- The upper arm of a welding robot, between shoulder axis A2 and elbow axis A3. Datum: A2 in its joint face; "inboard" is toward the robot.
- A3 is parallel, 980 mm away; its joint face lies 65 mm further inboard.
- A2 reducer output: 150 mm pilot, twelve M12 on 116 mm. A3: 108 mm pilot, nine M10 on 80 mm. Each has an 8 mm pin 36 mm from its axis and a 30 mm oil bore that must be shut.
- Stops: buffers wait for round contacts of 22 mm radius, 165 mm from A2, and 16 mm radius, 128 mm from A3, both on the line between the axes. They reach 48 and 22 mm inboard of their joint faces.
- Two hoses, held in 35 mm clamp bores 56 mm apart, run from shoulder to elbow, safe from spatter. One holds 400 V motor cables, so the arm is earthed by an M6 screw.
- Peak torque: 3,000 Nm at A2, 1,000 Nm at A3; twist about 130 Nm from weight and, with the arm upright, up to A1's peak of 2,400 Nm.
- 1,200 a year; low mass matters.

Low mass, hoses that need shelter and a twisting load all point to a closed hollow beam. A356, sand cast round one long core, gives it in one piece.

The beam tapers from 168 mm wide at A2 to 128 mm at A3, about 100 mm deep, with 12 mm walls, 9 mm under the sunk field on the outer face. The hoses enter and leave by slanted mouths, which also hold the core's ends. A clamp seat with two cheeks stands at each mouth, so one M8 screw holds both hoses without turning.

The lower mouth opens the box where bending is greatest, so the side walls there are 24 mm thick. Alone, with about 73 mm of depth, they have a section modulus near 216,000 mm³: 3,000 Nm gives about 14 MPa. With the arm upright, A1 swings the forearm through them: at most 2,400 Nm push the two walls opposite ways, 144 mm apart, with 16.7 kN each. Over the mouth's 100 mm that bends each wall to about 39 MPa.

The upper mouth is the weak spot. Its side walls are only 12 mm thick, about 70 mm deep and 122 mm apart, so the same twist pushes them with 19.7 kN each. Over some 90 mm that bends them to about 90 MPa. Untreated A356 yields near 80 MPa and would not hold: the casting must be heat-treated to T6, which yields at 165 MPa or more. A1's rated 950 Nm gives about 36 MPa there, under T6's fatigue strength of some 60 MPa.

At A2 the screws clamp through a 22 mm web, at A3 through 20 mm. An O-ring groove in each face shuts the oil bore, inside the screws and the blind pin hole. Two cast horns form the stop contacts. Their milled tips carry notches for setting the axes' zero.

The part in CadQuery (millimetres):

```python
"""Link arm. x runs from A2 to A3 and y inboard; the origin lies on A2, 170 mm inboard of its joint face."""

import math
import cadquery as cq


class Reducer:
    """A cycloidal reducer, seen from its carrier; the bolt ring is circle, count, thread."""

    def __init__(self, carrier_d, carrier_bolts, web):
        self.carrier_d = carrier_d
        self.carrier_bolts = carrier_bolts
        self.web = web


def polar(r, angle):
    return r * math.cos(math.radians(angle)), r * math.sin(math.radians(angle))


def ring(circle, count):
    """Points on a bolt circle; they straddle the x axis."""
    return [polar(circle / 2, 180 / count + k * 360 / count) for k in range(count)]


def above(plane, z):
    """The plane at z along another."""
    return cq.Plane(plane.toWorldCoords((0, 0, z)), plane.xDir, plane.zDir)


def back(plane, z=0):
    """The plane at z along another, looking the other way."""
    return cq.Plane(plane.toWorldCoords((0, 0, z)), plane.xDir, plane.zDir * -1)


def facing(origin, normal):
    return cq.Plane(origin, (1, 0, 0), normal)


LEFT = (0, 1, 0)
RIGHT = (0, -1, 0)
MIDDLE = [(0, 0)]
PITCH = {3: 0.5, 4: 0.7, 5: 0.8, 6: 1, 8: 1.25, 10: 1.5, 12: 1.75, 16: 2}
CLEAR = {3: 3.4, 4: 4.5, 5: 5.5, 6: 6.6, 8: 9, 10: 11, 12: 13.5, 16: 17.5}
DRAFT = 1.5
STOCK = 3  # on cast faces that are machined
LINK_L = 980
BIG = Reducer(150, (116, 12, 12), 22)
SMALL = Reducer(108, (80, 9, 10), 20)
CARRIER_RING = (38, 46, 2.3)  # the O-ring groove round each carrier's oil bore: its diameters and depth
CARRIER_DOWEL = (36, 0)
A2_Y, A3_Y = -170, -105  # output faces

CLAMP_W = 30
CLAMP_SEAT_W, CLAMP_CHEEK = CLAMP_W + 0.2, 5  # two cheeks keep each twin clamp from turning
DECK_SLOPE = math.tan(math.radians(1))
A2_HORN_R = 165
A2_HORN_Y = -122
LINK_ROWS = [(10, -180, -280, 84), (220, -182, -286, 84), (500, -166, -270, 78), (780, -142, -245, 70), (975, -126, -226, 64)]
LINK_WALL = 12
LINK_A2, LINK_A3 = facing((0, A2_Y, 0), LEFT), facing((LINK_L, A3_Y, 0), LEFT)
LINK_HUBS = [(LINK_A2, BIG, 125, 94, 56), (LINK_A3, SMALL, 85, 62, 76)]  # axis, reducer, radius, radius of the cup, height
LINK_MOUTHS = [
    [(-30, -218), (-30, -310), (195, -310), (195, -292), (25, -218)],
    [(972, -174), (866, -206, 120), (815, -250), (815, -268), (1010, -268), (1010, -174)],
]
A2_THROAT, A3_THROAT = 60, 55  # the room's half width at each mouth, where the side walls are thicker
LINK_ROOM_PLAN = [(56, A2_THROAT), (200, A2_THROAT), (290, 80), (720, 80), (800, A3_THROAT), (LINK_L - 30, A3_THROAT)]
LINK_ARCHES = [(110, 190, A2_THROAT, 45), (876, 815, A3_THROAT, 48)]  # each mouth ends in an arch: x of its open end and of its crown, half width, corner radius
LINK_BLEND = 10  # between the side walls and the A2 hub
A3_HORN_R, A3_HORN_Y = 128, -83
LINK_HORNS = [(A2_HORN_R, -186, A2_HORN_Y, 22), (LINK_L - A3_HORN_R, -140, A3_HORN_Y, 16)]  # x, root, tip, radius; they meet the buffers and carry the notches
LINK_EARTH = back(LINK_A2, -BIG.web)
LINK_CLAMPS = [facing((148, -219, 0), RIGHT), facing((878, -175, 0), RIGHT)]
LINK_PANEL, LINK_PANEL_DEPTH = (265, 690, -44, 44), 3  # the sunk field on the outer face


def outline(corners):
    """A sketch inside corners (x, y) or (x, y, radius)."""
    points = [cq.Vector(*c[:2]) for c in corners]
    shape = cq.Sketch().face(cq.Wire.makePolygon(points, close=True))
    for x, y, radius in (c for c in corners if len(c) > 2):
        shape = shape.vertices(cq.NearestToPointSelector((x, y, 0))).fillet(radius).reset()
    return shape


def oblong(x0, x1, y0, y1, radius):
    return outline([(x, y, radius) for x, y in ((x0, y0), (x1, y0), (x1, y1), (x0, y1))])


def panel(width, height, radius):
    return oblong(-width / 2, width / 2, -height / 2, height / 2, radius)


def prism(shape, z0, z1, plane="XY", draft=0):
    """A sketch drawn from z0 to z1, with draft if given."""
    return cq.Workplane(plane).workplane(offset=z0).placeSketch(shape).extrude(z1 - z0, taper=draft)


def turned(profile, plane=cq.Plane.XY()):
    """A profile of (radius, z) or (radius, z, fillet), revolved about the plane's z."""
    upright = cq.Plane(plane.origin, plane.xDir, plane.yDir * -1)
    return cq.Workplane(upright).placeSketch(outline(profile)).revolve(360, (0, 0, 0), (0, 1, 0))


def holes(face, at, d, depth, kind="through", seat=()):
    """Like holes in one face, whose z points out of the metal.

    kind is through, tap or ream; seat is a spot face or counterbore that ends on the face: diameter, height.
    """
    r = d / 2
    bottom = [(0, -depth - 0.1), (r, -depth - 0.1)]
    if kind in ("tap", "ream"):
        # the drill's full diameter goes deeper than the thread or the reamed hole
        if kind == "tap":
            core, deep = round(d - PITCH[d] + 0.01, 1) / 2, depth + 3 * PITCH[d]
        else:
            core, deep = r - 0.04, depth + 1.5
        bottom = [(0, -deep - 0.6 * core), (core, -deep), (core, -depth), (r, -depth)]
    mouth = [(r, 0.5), (0, 0.5)]
    if seat:
        mouth = [(r, 0), (seat[0] / 2, 0), (seat[0] / 2, seat[1]), (0, seat[1])]
    hole = turned(bottom + mouth).val()
    return cq.Workplane(face).pushPoints(at).eachpoint(lambda loc: hole.moved(loc), True)


def bore(face, d, depth, lead=0):
    """A flat-bottomed round recess under a face, with its lead-in chamfer."""
    r = d / 2
    mouth = [(r, -lead), (r + lead + 0.05, 0.05), (0, 0.05)] if lead else [(r, 0), (0, 0)]
    return turned([(0, -depth), (r, -depth), *mouth], face)


def notch(face, length, depth=1.5):
    """A mastering notch: a 90 degree V along the x of a face."""
    width = 2 * depth + 0.2
    return cq.Workplane(above(face, 0.1)).slot2D(length + width, width).extrude(-depth - 0.07, taper=45)


def carrier_seat(axis, g):
    """Pilot recess, bolt holes and blind dowel hole for a reducer's carrier."""
    circle, count, m = g.carrier_bolts
    return [
        bore(above(axis, 9), g.carrier_d + 8, 5.5),
        bore(above(axis, 3.5), g.carrier_d, 3.5, 0.5),
        holes(back(axis, -g.web), ring(circle, count), CLEAR[m], g.web, seat=(2 * m + 2, 6)),
        holes(axis, [CARRIER_DOWEL], 8, 10, "ream"),
    ]


def link_beam(wall=0):
    """The link arm's beam, with a wide bevel on its outer edges and a narrow one on its inner; with a wall, the room inside."""
    sections = []
    for x, inner, outer, half in LINK_ROWS:
        inner, outer, half, ease = inner - wall, outer + wall, half - wall, 0.55 * wall
        side = [(inner - 2, half - 12 + ease, 8), (inner - 14 + ease, half, 8), (outer + 22 - ease, half, 8), (outer + 2, half - 20 + ease, 8)]
        section = outline([(inner, 0), *side, (outer, 0), *[(y, -z, r) for y, z, r in side[::-1]]])
        sections.append(section.faces().val().outerWire().moved(cq.Plane.named("YZ", (x, 0, 0)).location))
    return cq.Workplane(obj=cq.Solid.makeLoft(sections))


def link_hub(axis, r, high):
    """Its joint face falls off to both sides of the parting."""
    edge = 5.5 - 130 * DECK_SLOPE
    roof = prism(
        outline([(-130, -100), (130, -100), (130, edge), (0, 5.5), (-130, edge)]),
        -130, 130, cq.Plane(axis.origin, axis.yDir, axis.xDir),
    )
    return turned([(0, -high), (r, 5 - high, 18), (r, 6), (0, 6)], axis).intersect(roof)


def link_horns():
    """The two horns, and the pad that ties the larger into its hub."""
    pad = outline([(100, A2_Y - 22), (A2_HORN_R + 62, A2_Y - 22), (A2_HORN_R + 32, A2_Y - 4, 20), (100, A2_Y - 4)])
    return [
        *(prism(pad, 0, z, draft=DRAFT) for z in (36, -36)),
        *(turned([(0, 0), (r + 5, 0), (r, 22), (r, tip - root + 2), (0, tip - root + 2.9)], facing((x, root, 0), LEFT))
          for x, root, tip, r in LINK_HORNS),
    ]


def link_room():
    plan = outline([(x, -z) for x, z in LINK_ROOM_PLAN] + LINK_ROOM_PLAN[::-1])
    room = link_beam(LINK_WALL).intersect(prism(plan, 0, 320, "XZ"))
    for face in LINK_CLAMPS:
        room = room.cut(turned([(0, -60), (26, -60), (24, CLAMP_CHEEK), (0, CLAMP_CHEEK)], face))
    for axis, g, _, cup, high in LINK_HUBS:
        room = room.cut(cq.Workplane(axis).circle(cup - 8).extrude(-g.web - 2))
        room = room.union(turned([(0, -high - 28), (cup, -high - 16), (cup - 4, -g.web - 2, 6), (0, -g.web - 2)], axis))
    # the arches pass through the outer wall, beside the hose clamps
    for (x, crown, half, r), face in zip(LINK_ARCHES, LINK_CLAMPS):
        arch = outline([(x, -half), (crown, -half, r), (crown, half, r), (x, half)])
        room = room.union(prism(arch, 20, 85, facing((0, face.origin.y, 0), RIGHT)))
    return room


def link_panel(beam):
    """The sunk field follows the beam's outer face and narrows with it."""
    field = prism(oblong(*LINK_PANEL, 16), -LINK_ROWS[1][2], -LINK_ROWS[3][2], "XZ", 12)
    return field.cut(beam.translate((0, LINK_PANEL_DEPTH, 0)))


def link_skin(beam):
    a2_hub, a3_hub = [link_hub(axis, r, high) for axis, _, r, _, high in LINK_HUBS]
    skin = beam
    # the slanted openings through which the hoses enter and leave; they are the core's prints
    for corners in LINK_MOUTHS:
        mouth = outline(corners)
        skin = skin.cut(prism(mouth, 0, 92, draft=DRAFT).union(prism(mouth, 0, -92, draft=DRAFT)))
    # the seams between the hub and the side walls end short of x = 100
    return (
        skin.union(a2_hub)
        .edges()
        .filter(lambda e: abs(e.Center().z) > LINK_ROWS[0][3] - 2 and e.BoundingBox().xmax < 100)
        .fillet(LINK_BLEND)
        .union(a3_hub)
    )


def link_casting():
    beam = link_beam()
    link = link_skin(beam).cut(link_panel(beam))
    for horn in link_horns():
        link = link.union(horn)
    return link.cut(link_room())


groove_in, groove_out, groove_depth = CARRIER_RING
groove = cq.Sketch().circle(groove_out / 2).circle(groove_in / 2, mode="s")
clamp_seat = panel(CLAMP_SEAT_W, 64, 8.5)

LINK_CUTS = [
    *carrier_seat(LINK_A2, BIG),
    *carrier_seat(LINK_A3, SMALL),
    *[prism(groove, -groove_depth, 0, axis) for axis in (LINK_A2, LINK_A3)],
    *[prism(clamp_seat, 0, CLAMP_CHEEK, face) for face in LINK_CLAMPS],
    *[holes(face, MIDDLE, 8, 16, "tap") for face in LINK_CLAMPS],
    holes(LINK_EARTH, MIDDLE, 6, 13, "tap", (44, 6)),
]
for x, _, tip, r in LINK_HORNS:
    LINK_CUTS += [bore(facing((x, tip + STOCK, 0), LEFT), 2 * r + 4, STOCK), notch(facing((x, tip, 0), LEFT), 2 * r + 4)]

link = link_casting()
for tool in LINK_CUTS:
    link = link.cut(tool)

result = link
```
